Design the rear end of a servo motor: it carries bearing, brake, resolver and plugs. Datum: its front face z = 0, forward plus, y up.

- Body ahead: an extrusion 117 across flats, with a channel along each corner for the key to the motor's flange bolts; bore 109 H7, 7 deep; 3 mm pin at (-16.5, -55.3).
- Brake: 75 across, seat at z = -25, three M4 from behind on radius 33. Its 75 mm armature turns at z = 1 to 5; motor leads pass above it.
- Bearing 40 x 12, z = -42 to -30, under a 58 x 2 plate with three M3 on radius 24.5.
- Resolver: 36.5 across, seat z = -49, three M3 on radius 25.
- Cover: seat z = -43, spigot 105.96 x 6; M4 at (30.5, 53) and every 90°.
- Two connectors, 25.7 square, on top at x = ±15.5, z = -16; M3 on a 19.8 square.
- M5 tie bolts at (-30.5, 53) and every 90°, heads 8 x 5, under the cover.
- Protective earth, 400 V motor: M4 for a ring terminal under the cover, at (-40.6, 5.7), z = -35; M5 on top for an outer strap, at x = 24.7, z = -37.3.

Loads: 174 N radial, 246 N axial, 14 N m. IP65. 10,000 a year.

Bearing, brake and resolver must share one axis, so one casting holds all three and their seats are bored in line. With so many bosses, windows and cores, A380 die casting suits 10,000 a year. The die parts at z = -27 and the walls draft both ways from there.

A 3.5 mm wall carries the hub, with three ribs behind it; it is 3 mm thick under the brake's seat and 2.6 mm under the plate's pocket. The bearing seat is 40 H7, and its pocket's floor lies 0.2 mm below the bearing's face, so the plate is sprung onto the outer ring. The plate lies in a 59 mm pocket under the brake.

A cast guard, 3.4 mm thick at its foot, stands 1 mm or more outside the armature and reaches z = 5.5, past its front. It keeps the motor leads off the turning plate. Two windows in the wall let leads through from the cover's side.

The connector pad is milled at 59.5 above the axis, with two 16 mm lead holes cored by a slide. Bolt heads sink 6 mm, so the cover lies flat over them.

CAD program (build123d, mm):

```python
"""Rear housing."""

import math
from functools import cache
from build123d import *

FRAME = 118  # the castings across flats, at their parting lines
BODY = 117  # the extrusion across flats
FLAT = 63  # width of each flat
LOBE_BEVEL = (4, 2)  # bevel beside a flat: across, down
CHANNEL_ROOT = 38  # where the walls of a corner channel would meet, on both axes
CHANNEL_R = 10
LOBE_R = 3  # rounded lobes, from the rear parting line back
LOBE_WALL, HOLLOW_END, HOLLOW_R = 2.2, 2.5, 1  # the hollow of each lobe: its wall, narrow end and corners
LOBE_SCREW = (30.5, 53)
BESIDE_SCREW = 26.4  # where the core of a lobe ends beside a thread
REAR_L = 43
DRAFT, CORE_DRAFT = 1, 1.5
STOCK = 0.6  # on faces that are machined
WALL = 2.8
RIB = 2.6
CAST_R = 1.5
LEAD = 0.5  # lead-in chamfers
EDGE = 0.2  # broken edges, and the mould shift at the rear housing's parting line
BURR = 0.3  # chamfer on the castings' cut edges that a hand meets
SPIGOT_D, COVER_SPIGOT_D, SPIGOT_L = 109, 106, 6
SPIGOT_PLAY = 0.04
GLAND_W, GLAND_DEEP = 2, 1.2
DOWEL_AT, DOWEL_LOBE, BESIDE_DOWEL = (16.5, 55.3), 2, 20  # as in the first lobe; the lobe that it stands in; where that lobe's hollow starts
DOWEL_HOLE = 3.3
DOWEL_HOLE_L = 5
TIE_HOLE, TIE_SINK_D, TIE_SINK = 5.3, 8.5, 6
TIE_PIN_D, TIE_PIN_L = 4.6, (18, 24)  # they core its hole from the front and from the rear
M5_SINK = 6.4  # countersink of an M5 thread
REAR_BEARING = (17, 40, 12, 6.7, 8)  # 6203, locates the shaft: both of its rings are clamped
RETAINER_D = 58
RETAINER_SCREW_R = 24.5
RETAINER_NIP = 0.2  # the outer ring stands out of its seat by this, and the screws spring the plate over it
REAR_PARTING = -27
REAR_WALL = (-24.5, -28)  # the bearing wall's two faces
BRAKE_SEAT, BRAKE_RIM = -25, -22.5
REAR_BEARING_SEAT = -42
POCKET_D, POCKET_FLOOR = RETAINER_D + 1, REAR_BEARING_SEAT + REAR_BEARING[2] - RETAINER_NIP  # the retainer lies under the brake
RESOLVER_SEAT = -49
BRAKE_BOSS, EARTH_BOSS = -32.5, -35
REAR_HUB_D, REAR_RIB_H = 47, 7
M3_BOSS_D, M4_BOSS_D, SPOT_FACE_D = 7, 8.5, 10
WINDOW_R, WINDOW_W, WINDOW_ARC = 46.5, 8.4, 30  # lead windows in the bearing wall
GUARD_R, GUARD_T, GUARD_ARC, GUARD_TOP = 38.5, 3.4, 80, 5.5  # a wall between the leads and the turning armature
EARTH_AT = (41, 172)  # radius and angle of the inner earth screw
STRAP_AT = (24.7, -37.3)  # M5 for an outer earth strap
PAD_TOP, PAD_W, PAD_L = 59.5, 58, 27
LEAD_HOLE, LEAD_HOLE_TO = 16, 43  # cored by a slide
TIE_LOBE_WEB, COVER_LOBE_WEB = (-19.5, -26), (-21.5, -24.5)  # between the cores of a lobe
LOBE_PIN, LOBE_PIN_L = (32.8, 47.4), 13.5  # lightens the lobe beside a thread
TIE_LOBE_PIN, TIE_LOBE_PIN_D, TIE_LOBE_PIN_L = (-33, 47), 4.4, (18, 23)  # and beside a tie bolt; the second length is the one for this casting
COVER_HOLE = 4.5
BRAKE_D = 75
BRAKE_SCREW_R = 33
RESOLVER_D = 36.5
RESOLVER_SCREW_R = 25
CONNECTOR_PITCH, CONNECTOR_AT = 31, -16
FOOT_HOLES = 19.8
TAP_DRILLS = {3: 2.5, 4: 3.3, 5: 4.2, 8: 6.8}
RUN_OUTS = {3: 0.9, 4: 2, 5: 2.4, 8: 3.8}  # drilled beyond the thread
TAP_DEPTHS = {"connector": 5.3, "resolver": 7, "retainer": 7, "earth": 6.5, "strap": 7, "cover": 11.5, "tie": 12}
DRILL_POINT = 140
ON_BASE = (Align.CENTER, Align.CENTER, Align.MIN)
ON_TOP = (Align.CENTER, Align.CENTER, Align.MAX)


def tan(degrees):
    return math.tan(math.radians(degrees))


def turned(point, degrees):
    c, s = math.cos(math.radians(degrees)), math.sin(math.radians(degrees))
    return (point[0] * c - point[1] * s, point[0] * s + point[1] * c, *point[2:])


def polar(radius, degrees):
    return turned((radius, 0), degrees)


def pattern(point, count):
    return [turned(point, 360 * k / count) for k in range(count)]


COVER_SCREWS = pattern(LOBE_SCREW, 4)
TIE_BOLTS = pattern((-LOBE_SCREW[0], LOBE_SCREW[1]), 4)
TIE_LOBE_PINS = pattern(TIE_LOBE_PIN, 4)
BRAKE_SCREWS = pattern((0, -BRAKE_SCREW_R), 3)
RESOLVER_SCREWS = pattern((0, RESOLVER_SCREW_R), 3)
RETAINER_SCREWS = pattern((0, RETAINER_SCREW_R), 3)
DOWEL = turned(DOWEL_AT, 90 * DOWEL_LOBE)
PINNED_LOBE = [COVER_SCREWS[DOWEL_LOBE]]
OTHER_LOBES = [screw for screw in COVER_SCREWS if screw not in PINNED_LOBE]
CONNECTORS = [-CONNECTOR_PITCH / 2, CONNECTOR_PITCH / 2]  # power, signal
FOOT_SCREWS = pattern((FOOT_HOLES / 2, FOOT_HOLES / 2), 4)
WINDOW_ANGLES = [math.degrees(math.acos(x / WINDOW_R)) for x in CONNECTORS]


def outline(points, plane=Plane.XY):
    """A polygon on the plane; a third number rounds that corner."""
    area = sum(a[0] * b[1] - b[0] * a[1] for a, b in zip(points, points[1:] + points[:1]))
    with BuildSketch(plane) as shape:
        Polygon(*[p[:2] for p in (points if area > 0 else points[::-1])], align=None)
        for p in points:
            if len(p) == 3:
                fillet(shape.vertices().sort_by_distance((p[0], p[1], 0))[0], p[2])
    return shape.sketch


def section(points):
    """Half a section about z, from (radius, z) corners."""
    return outline(points, Plane.XZ)


def sector(inner, outer, degrees):
    """Part of an annulus, about +x."""
    with BuildSketch() as shape:
        Circle(outer)
        Circle(inner, mode=Mode.SUBTRACT)
        Polygon((0, 0), polar(2 * outer, -degrees / 2), (2 * outer, 0), polar(2 * outer, degrees / 2), align=None, mode=Mode.INTERSECT)
    return shape.sketch


def drafted(sketch, start, end, degrees=CORE_DRAFT):
    """The sketch at height start, narrowing with draft to the height end."""
    way = math.copysign(1, end - start)
    with BuildPart() as prisms:
        for face in sketch.faces():
            with BuildPart() as prism:
                extrude(face, abs(end - start), dir=(0, 0, way))
                draft(prism.faces().filter_by(Plane.XY, reverse=True), Plane((0, 0, 0), z_dir=(0, 0, way)), degrees)
    return prisms.part.moved(Pos(0, 0, start))


def drill_depth(thread, deep):
    return deep + RUN_OUTS[thread]


def tapped_hole(thread, deep):
    """A blind thread from z = 0 down, with the tap drill's run-out and point."""
    core, floor = TAP_DRILLS[thread] / 2, -drill_depth(thread, deep)
    with BuildPart() as hole:
        revolve(section([(0, 1), (thread / 2, 1), (thread / 2, -deep), (core, -deep), (core, floor), (0, floor - core / tan(DRILL_POINT / 2))]), Axis.Z)
    return hole.part


def plain_hole(d, deep):
    """A blind hole from z = 0 down, with the drill's point."""
    with BuildPart() as hole:
        revolve(section([(0, 1), (d / 2, 1), (d / 2, -deep), (0, -deep - d / 2 / tan(DRILL_POINT / 2))]), Axis.Z)
    return hole.part


def facing_aft(places, z):
    """For holes that go in from the rear."""
    return [Location((x, y, z), (180, 0, 0)) for x, y in places]


def frame_outline(grow=0, bevelled=True):
    """Four flats and four corner channels, through which a key reaches the flange bolts."""
    half, wall, root = BODY / 2 + grow, FLAT / 2 + LOBE_BEVEL[0] + grow, CHANNEL_ROOT + grow
    lobe = [(half, FLAT / 2 + grow / 4, 1.5), (half - LOBE_BEVEL[1], wall, 2)] if bevelled else [(half, wall - 0.5, LOBE_R)]
    corner = lobe + [(root, root, CHANNEL_R)] + [(y, x, r) for x, y, r in lobe[::-1]]
    return outline([turned(p, 90 * k) for k in range(4) for p in corner])


def lobe_hollows(screws, inner, start=None, side=None):
    """The hollow of each lobe in which one of these screws stands, outside the radius inner.

    start and side cut it short, measured from the middle of the flat."""
    top = BODY / 2 - LOBE_WALL
    start = start or math.sqrt(inner ** 2 - (top - HOLLOW_END) ** 2)
    flank = [(side, top), (side, CHANNEL_ROOT)] if side else [(FLAT / 2 + LOBE_BEVEL[0] - LOBE_WALL, top, 2.5), (CHANNEL_ROOT - LOBE_WALL, CHANNEL_ROOT)]
    with BuildSketch() as hollow:
        add(outline([(start, CHANNEL_ROOT), (start, top), *flank]))
        Circle(inner, mode=Mode.SUBTRACT)
        fillet([corner for face in hollow.faces() for corner in sharp_corners(face)], HOLLOW_R)
    with BuildSketch() as hollows:
        for k in range(4):
            if turned(LOBE_SCREW, 90 * k) in screws:
                add(hollow.sketch, rotation=90 * k)
            if turned((-LOBE_SCREW[0], LOBE_SCREW[1]), 90 * k) in screws:
                add(hollow.sketch.mirror(Plane.YZ), rotation=90 * k)
    return hollows.sketch


def sharp_corners(face):
    edges = face.outer_wire().order_edges()
    return [face.vertices().sort_by_distance(edge @ 0)[0] for before, edge in zip(edges[-1:] + edges[:-1], edges) if (before % 1).get_angle(edge % 0) > 1]


def core_pin(d, deep):
    """A tapered pin from z = 0 down."""
    with BuildPart() as pin:
        Cone(d / 2 - deep * tan(CORE_DRAFT), d / 2, deep, align=ON_TOP)
    return pin.part


def spigot_cut(diameter, seat, way):
    """What the lathe takes from round a spigot that stands on a seat: its fit, O-ring groove, lead-in and both faces."""
    r, mid, end = (diameter - SPIGOT_PLAY) / 2, SPIGOT_L / 2, SPIGOT_L
    floor, inner = diameter / 2 - GLAND_DEEP, diameter / 2 - WALL - 1
    points = [(FRAME, 0), (r, 0), (r, mid - GLAND_W / 2), (floor, mid - GLAND_W / 2), (floor, mid + GLAND_W / 2), (r, mid + GLAND_W / 2),
              (r, end - LEAD), (r - LEAD, end), (inner, end), (inner, end + 2), (FRAME, end + 2)]
    return section([(radius, seat + way * z) for radius, z in points])


def slide_pins():
    """They core the lead holes from above, and start the two threads that stand in the thickest lobe."""
    places = [(x, CONNECTOR_AT, LEAD_HOLE, PAD_TOP - LEAD_HOLE_TO) for x in CONNECTORS]
    places += [(CONNECTORS[1] + FOOT_HOLES / 2, CONNECTOR_AT - FOOT_HOLES / 2, TAP_DRILLS[3], 6.5), (*STRAP_AT, TAP_DRILLS[5] - 0.2, 8.5)]
    with BuildPart() as pins:
        for x, z, d, deep in places:
            with Locations(Location((x, PAD_TOP + 1, z), (-90, 0, 0))):
                add(core_pin(d, deep + 1))
    return pins.part


def pad_sections():
    """z of the pad's front end, of the parting line and of its rear end, and what the draft takes from the pad there."""
    return [(z, abs(z - REAR_PARTING) * tan(DRAFT) - EDGE) for z in (CONNECTOR_AT + PAD_L / 2, REAR_PARTING, CONNECTOR_AT - PAD_L / 2)]


@cache
def rear_housing_casting():
    """z = 0 is its front face, once that is turned."""
    front, rear = REAR_WALL
    spigot, inside, lean = SPIGOT_D / 2 + STOCK, SPIGOT_D / 2 - WALL, tan(CORE_DRAFT)
    tip, end, nose = SPIGOT_L + STOCK, -REAR_L - STOCK, RESOLVER_SEAT - STOCK
    bearing, lip, brake = REAR_BEARING[1] / 2 - STOCK, RESOLVER_D / 2 - STOCK, BRAKE_D / 2 - STOCK
    mouth, hub, grow = COVER_SPIGOT_D / 2 - STOCK, REAR_HUB_D / 2, (FRAME - BODY) / 2
    pocket, floor, back = POCKET_D / 2 - STOCK, POCKET_FLOOR + STOCK, POCKET_FLOOR - RIB
    with BuildPart() as casting:
        add(drafted(frame_outline(grow), REAR_PARTING, STOCK, DRAFT))
        add(drafted(frame_outline(grow - EDGE, bevelled=False), REAR_PARTING, end, DRAFT))
        # Connector pad
        pad = PAD_TOP + STOCK
        loft([outline([(-PAD_W / 2 + k, BODY / 2 - 1), (PAD_W / 2 - k, BODY / 2 - 1), (PAD_W / 2 - k, pad - k), (-PAD_W / 2 + k, pad - k)], Plane.XY.offset(z))
              for z, k in pad_sections()], ruled=True)
        Cylinder(inside + 1.5, 4 * REAR_L, mode=Mode.SUBTRACT)
        # Spigot, brake rim, bearing wall, retainer's pocket and hub
        revolve(section([
            (spigot - 0.15, tip), (spigot, STOCK), (spigot, end), (mouth + 0.1, end), (mouth + 0.1 + (end - rear) * lean, rear, CAST_R),
            (pocket + WALL + 1, rear, CAST_R), (pocket + WALL + 0.5, back, CAST_R), (hub + (back - nose) * lean, back, CAST_R), (hub, nose),
            (lip + 0.1, nose), (lip, REAR_BEARING_SEAT + STOCK), (bearing - 0.3, REAR_BEARING_SEAT + STOCK, 0.8),
            (bearing + 0.2, front), (brake, front, 0.8), (brake + 0.1, BRAKE_RIM), (brake + 3, BRAKE_RIM, 0.8), (brake + 3.1, front, 0.8),
            (inside + (front - tip) * lean, front, 1), (inside, tip)]), Axis.Z)
        with BuildSketch(mode=Mode.PRIVATE) as guard:
            add(sector(GUARD_R, GUARD_R + GUARD_T, GUARD_ARC), rotation=90)
            fillet(guard.vertices(), 1.2)
        add(drafted(guard.sketch, front - 1, GUARD_TOP, DRAFT))
        # Ribs and screw bosses behind the wall
        with BuildSketch(mode=Mode.PRIVATE) as ribs:
            with PolarLocations((hub + mouth) / 2, len(RESOLVER_SCREWS), 90):
                Rectangle(mouth - hub + 2, RIB + 0.4)
        add(drafted(ribs.sketch, rear + 1, rear - REAR_RIB_H))
        for places, top, across in ((RESOLVER_SCREWS, nose, M3_BOSS_D), (BRAKE_SCREWS, BRAKE_BOSS - STOCK, M4_BOSS_D), ([polar(*EARTH_AT)], EARTH_BOSS - STOCK, M4_BOSS_D)):
            with Locations(*[(x, y, top) for x, y in places]):
                Cone(across / 2, across / 2 + (rear + 1 - top) * lean, rear + 1 - top, align=ON_BASE)
        revolve(section([(0, floor), (pocket - 0.2, floor, 0.8), (pocket, front), (0, front)]), Axis.Z, mode=Mode.SUBTRACT)
        # Windows for the resolver leads and the earth lead
        with BuildSketch(mode=Mode.PRIVATE) as windows:
            for angle in WINDOW_ANGLES:
                add(sector(WINDOW_R - WINDOW_W / 2, WINDOW_R + WINDOW_W / 2, WINDOW_ARC), rotation=angle)
            fillet(windows.vertices(), CAST_R)
        add(drafted(windows.sketch, front + 1.5, rear - 2), mode=Mode.SUBTRACT)
        # Each lobe is cored from both ends; under the pad the cores keep clear of its threads and lead holes
        fore, aft, clear = spigot + 0.1, COVER_SPIGOT_D / 2 + 1.8, LOBE_SCREW[0] - BESIDE_SCREW
        beside_head, beside_pad = LOBE_SCREW[0] - TIE_SINK_D / 2 - LOBE_WALL, CONNECTORS[1] + FOOT_HOLES / 2 + WALL
        before_pad, behind_pad = [CONNECTOR_AT + way * (FOOT_HOLES / 2 + 3.5) for way in (1, -1)]
        for hollows, face, web in (
                (lobe_hollows(OTHER_LOBES[1:], fore), STOCK, COVER_LOBE_WEB[0]), (lobe_hollows(COVER_SCREWS[:1], fore), STOCK, before_pad),
                (lobe_hollows(PINNED_LOBE, fore, start=BESIDE_DOWEL), STOCK, COVER_LOBE_WEB[0]), (lobe_hollows(COVER_SCREWS, fore, start=beside_pad), STOCK, REAR_PARTING + 0.5),
                (lobe_hollows(TIE_BOLTS[1:], fore, side=BESIDE_SCREW), STOCK, TIE_LOBE_WEB[0]), (lobe_hollows(TIE_BOLTS[:1], fore, side=BESIDE_SCREW), STOCK, before_pad),
                (lobe_hollows(COVER_SCREWS[1:], aft, side=BESIDE_SCREW), end, COVER_LOBE_WEB[1]), (lobe_hollows(COVER_SCREWS[:1], aft, side=STRAP_AT[0] - clear), end, behind_pad - 1.5),
                (lobe_hollows(TIE_BOLTS[1:], aft, side=beside_head), end, TIE_LOBE_WEB[1]), (lobe_hollows(TIE_BOLTS[:1], aft, side=beside_head), end, behind_pad)):
            add(drafted(hollows, face, web), mode=Mode.SUBTRACT)
        for places, d, deep in (([(x, y, STOCK) for x, y in TIE_LOBE_PINS], TIE_LOBE_PIN_D, TIE_LOBE_PIN_L[1]), ([(x, y, STOCK) for x, y in TIE_BOLTS], TIE_PIN_D, TIE_PIN_L[0]),
                                (facing_aft(TIE_BOLTS, end), TIE_PIN_D, TIE_PIN_L[1]), (facing_aft(TIE_BOLTS, end), TIE_SINK_D - 1, TIE_SINK),
                                (facing_aft(COVER_SCREWS + pattern(LOBE_PIN, 4), end), TAP_DRILLS[4] - 0.1, LOBE_PIN_L)):
            with Locations(*places):
                add(core_pin(d, deep), mode=Mode.SUBTRACT)
        add(slide_pins(), mode=Mode.SUBTRACT)
    return casting.part


brake, pocket, bearing, lip, cover = BRAKE_D / 2, POCKET_D / 2, REAR_BEARING[1] / 2, RESOLVER_D / 2, COVER_SPIGOT_D / 2
with BuildPart() as housing:
    add(rear_housing_casting())
    revolve(spigot_cut(SPIGOT_D, 0, 1), Axis.Z, mode=Mode.SUBTRACT)
    # Brake seat, retainer's pocket, bearing seat H7 and resolver seat, bored in line
    revolve(section([(0, BRAKE_RIM), (brake + LEAD, BRAKE_RIM), (brake, BRAKE_RIM - LEAD), (brake, BRAKE_SEAT), (pocket, BRAKE_SEAT), (pocket, POCKET_FLOOR),
                     (bearing + LEAD, POCKET_FLOOR), (bearing, POCKET_FLOOR - LEAD), (bearing, REAR_BEARING_SEAT), (lip, REAR_BEARING_SEAT),
                     (lip, RESOLVER_SEAT - 1), (0, RESOLVER_SEAT - 1)]), Axis.Z, mode=Mode.SUBTRACT)
    # Cover seat and resolver face
    deep, clear = SPIGOT_L + 0.5 - REAR_L, cover - 3
    revolve(section([(0, RESOLVER_SEAT), (clear, RESOLVER_SEAT), (clear, deep), (cover, deep), (cover, 2 * LEAD - REAR_L), (cover + LEAD, -REAR_L),
                     (FRAME, -REAR_L), (FRAME, RESOLVER_SEAT - 2), (0, RESOLVER_SEAT - 2)]), Axis.Z, mode=Mode.SUBTRACT)
    # Holes from the front
    with Locations(*[(x, y, POCKET_FLOOR) for x, y in RETAINER_SCREWS]):
        add(tapped_hole(3, TAP_DEPTHS["retainer"]), mode=Mode.SUBTRACT)
    with Locations(DOWEL):
        add(plain_hole(DOWEL_HOLE, DOWEL_HOLE_L), mode=Mode.SUBTRACT)
    # Holes and spot faces from the rear
    with Locations(*facing_aft(TIE_BOLTS, -REAR_L)):
        CounterBoreHole(TIE_HOLE / 2, TIE_SINK_D / 2, TIE_SINK, REAR_L)
    for places, z, thread, use in ((COVER_SCREWS, -REAR_L, 4, "cover"), (RESOLVER_SCREWS, RESOLVER_SEAT, 3, "resolver"), ([polar(*EARTH_AT)], EARTH_BOSS, 4, "earth")):
        with Locations(*facing_aft(places, z)):
            add(tapped_hole(thread, TAP_DEPTHS[use]), mode=Mode.SUBTRACT)
    with Locations(*[(x, y, BRAKE_BOSS) for x, y in BRAKE_SCREWS], (*polar(*EARTH_AT), EARTH_BOSS)):
        Cylinder(SPOT_FACE_D / 2, 1, align=ON_TOP, mode=Mode.SUBTRACT)
    with Locations(*[(x, y, BRAKE_BOSS) for x, y in BRAKE_SCREWS]):
        Hole(COVER_HOLE / 2, BRAKE_SEAT - BRAKE_BOSS)
    # Pad face, its rim and threads from above
    with Locations((0, PAD_TOP, CONNECTOR_AT)):
        Box(PAD_W + 2, 2, PAD_L + 2, align=(Align.CENTER, Align.MIN, Align.CENTER), mode=Mode.SUBTRACT)
    chamfer(housing.faces().filter_by(Plane.XZ).sort_by(Axis.Y)[-1].outer_wire().edges(), BURR)
    with Locations(*[Location((x, PAD_TOP, CONNECTOR_AT), (-90, 0, 0)) for x in CONNECTORS]):
        with Locations(*FOOT_SCREWS):
            add(tapped_hole(3, TAP_DEPTHS["connector"]), mode=Mode.SUBTRACT)
    with Locations(Location((STRAP_AT[0], FRAME / 2, STRAP_AT[1]), (-90, 0, 0))):
        add(tapped_hole(5, TAP_DEPTHS["strap"]), mode=Mode.SUBTRACT)
        Cone(0, M5_SINK / 2, M5_SINK / 2, align=ON_TOP, mode=Mode.SUBTRACT)

result = housing.part
```
